This double gear is the last one inside a solar toy's gearbox and drives both crank axles. Heights are along its shaft, from the axle gears' middle plane.
- Shaft: fixed steel, 2 mm; the gear turns on it at 109 rpm with little grease.
- Driven by a 9-tooth pinion, module 0.5, 20°, profile shift +0.4, at 9.75 mm centres, from 3.3 to 6.0 mm, with 0.2 mm of end play each way; 5.75 mm over its tips; ratio 30:9.
- Drives two 30-tooth gears, module 0.8, unshifted, 4 mm wide, at 18.4 mm centres; ratio 30:16.
- Thrust faces at -2.8 and 5.6 mm, reaching 2.3 mm from the axis.
- Another wheel sweeps past at 6.0 mm; nothing may touch it.
- Torque: 11 mN·m at most.
- 200,000 a year.

Acetal runs on steel with little friction, and moulding makes both sets of teeth and the bore in one piece.

The ratios fix 30 fine teeth and 16 coarse ones. The fine teeth are shifted by -0.4, which answers the pinion's +0.4 and keeps the standard centre distance. They are 2.7 mm wide, of which 2.1 mm meets the pinion. At 11 mN·m the tooth force is 1.5 N, or about 6 MPa at the root, so strength is no concern.

The coarse part is 5.3 mm long, from -2.6 to 2.7 mm, and covers the axle gears with room for end play. Solid, it would sink and pull the teeth out of round, so a ring is cored between hub and rim. That leaves about 1.4 mm on each side.

The pinion's end sets the height of the step from coarse to fine teeth. The coarse tips, 7.2 mm from the axis, reach 0.3 mm into its path, and end play can bring the two 0.4 mm closer along the shaft. With the step at 3 mm they could overlap by 0.1 mm and catch; at 2.7 mm, 0.2 mm stays clear. The fine teeth overhang the axle gears, and at the lower end of this gear's play they are still 0.5 mm above them, which is left for the axle gears' own play.

The gates lie in a ring sunk 0.7 mm into the top face, outside the thrust post, so a gate stub cannot rub on the post or the passing wheel. The 2.1 mm bore gives 0.1 mm of play.

CAD program (FreeCAD, mm):

```python
"""Output gear."""

import FreeCAD as App
import Part
from FreeCAD import Vector
import math

LEAD = 0.3  # lead-in chamfer
FINE, COARSE = 0.5, 0.8  # modules
WHEEL_TEETH = 30
OUTPUT_TEETH = 16
PRESSURE_ANGLE, SHIFT, BACKLASH = 20, 0.4, 0.2  # shift and backlash in modules
GEAR_BORE = 2.1
OUTPUT_Y = (-2.6, 2.7, 5.4)  # end of its pinion, then the two faces of its wheel; the lower clears the end of the pinion that drives it
GATE_WELL, GATE_R, GATE_WELL_W = 0.7, 4, 2.6  # depth, radius and width of the sunk ring that keeps a wheel's gates below its face


def polar(radius, angle):
    return Vector(radius * math.cos(math.radians(angle)), radius * math.sin(math.radians(angle)), 0)


def turned(*outline):
    """A solid of revolution about z, from (radius, z) corners."""
    points = [Vector(r, 0, z) for r, z in outline]
    profile = Part.Face(Part.makePolygon(points + points[:1]))
    return profile.revolve(Vector(0, 0, 0), Vector(0, 0, 1), 360)


def passage(diameter, top, bottom):
    """The room of a straight hole with a lead-in at both ends."""
    r = diameter / 2
    return turned((0, top), (r + LEAD, top), (r, top - LEAD), (r, bottom + LEAD), (r + LEAD, bottom), (0, bottom))


def teeth(count, module, shift=0, addendum=1):
    """The outline of an involute spur gear, with a tooth on +x."""
    pressure = math.radians(PRESSURE_ANGLE)
    pitch = module * count / 2
    base, tip, root = pitch * math.cos(pressure), pitch + module * (addendum + shift), pitch - module * (1.25 - shift)
    half = module * (math.pi / 2 + 2 * shift * math.tan(pressure) - BACKLASH / 2) / (2 * pitch) + math.tan(pressure) - pressure
    start = max(base, root)
    middle = (start + tip) / 2

    def flank(radius, tooth, side):
        roll = math.acos(min(base / radius, 1))
        return polar(radius, 360 * tooth / count + side * math.degrees(half - math.tan(roll) + roll))

    edges = []
    for k in range(count):
        if root < start:
            edges.append(Part.LineSegment(flank(root, k, -1), flank(start, k, -1)).toShape())
        edges.append(Part.Arc(*(flank(r, k, -1) for r in (start, middle, tip))).toShape())
        edges.append(Part.LineSegment(flank(tip, k, -1), flank(tip, k, 1)).toShape())
        edges.append(Part.Arc(*(flank(r, k, 1) for r in (tip, middle, start))).toShape())
        if root < start:
            edges.append(Part.LineSegment(flank(start, k, 1), flank(root, k, 1)).toShape())
        edges.append(Part.LineSegment(flank(root, k, 1), flank(root, (k + 1) % count, -1)).toShape())
    return Part.Face(Part.Wire(edges))


def wheel_teeth():
    return teeth(WHEEL_TEETH, FINE, -SHIFT)


def gate_well(face):
    """The room of the sunk ring in a wheel's upper face."""
    inner, outer = GATE_R - GATE_WELL_W / 2, GATE_R + GATE_WELL_W / 2
    return turned((inner, face), (inner + 0.2, face - GATE_WELL), (outer - 0.2, face - GATE_WELL), (outer, face))


low, step, high = OUTPUT_Y
wheel = wheel_teeth().translated(Vector(0, 0, step)).extrude(Vector(0, 0, high - step))
pinion = teeth(OUTPUT_TEETH, COARSE).translated(Vector(0, 0, low)).extrude(Vector(0, 0, step - low))
gear = wheel.fuse(pinion).removeSplitter()
gear = gear.cut(turned((2.4, low), (4, low), (3.9, step), (2.5, step)))  # cored between hub and rim
gear = gear.cut(gate_well(high))
gear = gear.cut(passage(GEAR_BORE, high, low))

result = gear
Part.show(result)
```
